Design the bracket that hangs from a unicycle's axle cap and carries a folding foot peg; there are two on each machine, so 2,000 a year. From the peg's fore-and-aft pivot, a 7.94 mm bolt, the cap's flat underside is 82.5 mm up, with a spigot 30.6 x 24.6 mm and 14 mm long centred 6 mm inboard; the peg's two ears stand 39 mm apart with a 16 mm disc spring inside each, 0.75 mm high when pressed, and its heel bears upward on the bracket at 12.5 mm below the pivot, as far as 22 mm inboard, until the peg swings up through 88 degrees. The rider's 1,420 N acts 65.5 mm outboard of the pivot, outdoors in the wet.

Seen from the bracket, the peg is a lever. The heel pushes up with 1,420 × 65.5 / 22 = 4.2 kN and the bolt pulls down with 5.6 kN. At the top, the load's 71.5 mm offset stretches the outboard wall and bends the bracket's foot inboard.

A rectangular tube suits both loads: 38 x 32 mm with 3.5 mm walls, extruded in 6061 and cut 95 mm long. The bolt bears on two walls at about 110 MPa. At the top weld the stress reaches 34 MPa on the outboard side, where a notch 8 mm wide and 14 mm deep interrupts the wall. The upper edge is bevelled 2.5 mm so that the weld goes through the wall.

The outboard lower corner is rounded to 10 mm, otherwise the peg couldn't swing past. Shallow 16.2 mm seats, 0.25 mm deep, centre the springs and give them their pressed height. They and the 8 mm pivot hole are cut after heat treatment.

The part in CadQuery (millimetres):

```python
"""Hanger."""

import math

import cadquery as cq

TYRE_R = 227
AXLE_Z = TYRE_R
CAP_T = 9
HANGER_W = 38
HANGER_NOTCH_W = 8
HANGER_NOTCH_L = 14
HANGER_T, HANGER_WALL, HANGER_CORNER_R = 32, 3.5, 3
HANGER_BEVEL = 2.5
PIVOT_Z = AXLE_Z - 91.5
PIVOT_HOLE_D = 8
EAR_R = 10
TREAD_DROP = 12.5
DISC_SEAT_D = 16.2
DISC_SEAT_DEPTH = 0.25
HANGER_TOP = AXLE_Z - CAP_T - PIVOT_Z

section = cq.Workplane("XY", origin=(0, HANGER_T / 2 - EAR_R, -TREAD_DROP))

hanger = (
    section.rect(HANGER_W, HANGER_T)
    .extrude(HANGER_TOP + TREAD_DROP)
    .edges("|Z")
    .fillet(HANGER_CORNER_R)
    .faces(">Z")
    .edges()
    .chamfer(HANGER_BEVEL)
)
bore = (
    section.rect(HANGER_W - 2 * HANGER_WALL, HANGER_T - 2 * HANGER_WALL)
    .extrude(HANGER_TOP + TREAD_DROP)
    .edges("|Z")
    .fillet(1)
)
hanger = hanger.cut(bore)

# rounded, so that the peg folds past it
ear_z = EAR_R - TREAD_DROP
ear_mid = EAR_R * math.sqrt(0.5)
ear_corner = (
    cq.Workplane("YZ")
    .moveTo(-EAR_R, ear_z)
    .lineTo(-EAR_R, -TREAD_DROP)
    .lineTo(0, -TREAD_DROP)
    .threePointArc((-ear_mid, ear_z - ear_mid), (-EAR_R, ear_z))
    .close()
    .extrude(HANGER_W / 2, both=True)
)
pivot_hole = cq.Workplane("YZ").circle(PIVOT_HOLE_D / 2).extrude(HANGER_W / 2, both=True)
hanger = hanger.cut(ear_corner).cut(pivot_hole)

notch = (
    cq.Workplane("XZ")
    .center(0, HANGER_TOP)
    .slot2D(2 * HANGER_NOTCH_L, HANGER_NOTCH_W, 90)
    .extrude(EAR_R)
)
hanger = hanger.cut(notch)

# seats for the disc springs
seat = (
    cq.Workplane("YZ", origin=(HANGER_W / 2, 0, 0))
    .circle(DISC_SEAT_D / 2)
    .extrude(DISC_SEAT_DEPTH, both=True)
)
hanger = hanger.cut(seat).cut(seat.mirror("YZ"))

result = hanger
```
